Six countersunk M3 screws in a ring hold a drive in the arm of a classroom robot. We need something that hides them and keeps dust out, and that a fitter can take off and put back by hand.

The arm is 80 mm across there. A groove runs round it, 7 mm wide and 0.7 mm deep, with its near edge 3.5 mm from the joint's seam. The screw heads lie 0.25 mm below the groove's floor. The next link turns beyond the seam, so nothing may creep over it. Expect hands, wiping cloths and traces of grease. There is no load. Each workstation takes six, so we need 600 a year.

A plain rubber ring does this without a fastener. NBR stands the traces of grease.

The groove's floor is 78.6 mm across. The ring's bore is 76 mm and its outside 78.4 mm, so it is stretched by 2.6 mm, about 3.4%, and lies snug without being hard to roll off. A stretch of 0.4 mm, about half a percent, would be too little: the bore of a rubber tube this wide can be a millimetre over size, and such a ring would lie loose in the groove. Ours is then still stretched by 1.6 mm. At 6.8 mm wide it has 0.1 mm on each side, and the groove's walls keep it away from the seam.

The wall is 1.2 mm in a groove 0.7 mm deep. The ring therefore stands about 0.5 mm proud, and a thumb can catch it.

It is cut from rubber tube. The section is a plain rectangle, so a mould would add nothing for 600 pieces a year.

The part in OpenSCAD (millimetres):

```openscad
// Large band. Rubber band over a row of radial screws; its bore is smaller than the groove. z = 0 is the middle of its width, 7 mm from the joint's seam.

$fn = 192;

// depth of a band's groove, how much the band is stretched in it (a tube's bore can be 1 over size), and its wall
GROOVE = 0.7;
STRETCH = 2.6;
WALL = 1.2;

skin = 80;  // diameter of the links
band = 7;  // width of the rubber band over them

bore = skin - 2 * GROOVE - STRETCH;  // before it is stretched

eps = 0.01;

// A plain ring.
module sleeve(outside, bore, z0, z1) {
    translate([0, 0, z0])
        difference() {
            cylinder(d = outside, h = z1 - z0);
            translate([0, 0, -eps])
                cylinder(d = bore, h = z1 - z0 + 2 * eps);
        }
}

sleeve(bore + 2 * WALL, bore, -band / 2 + 0.1, band / 2 - 0.1);
```
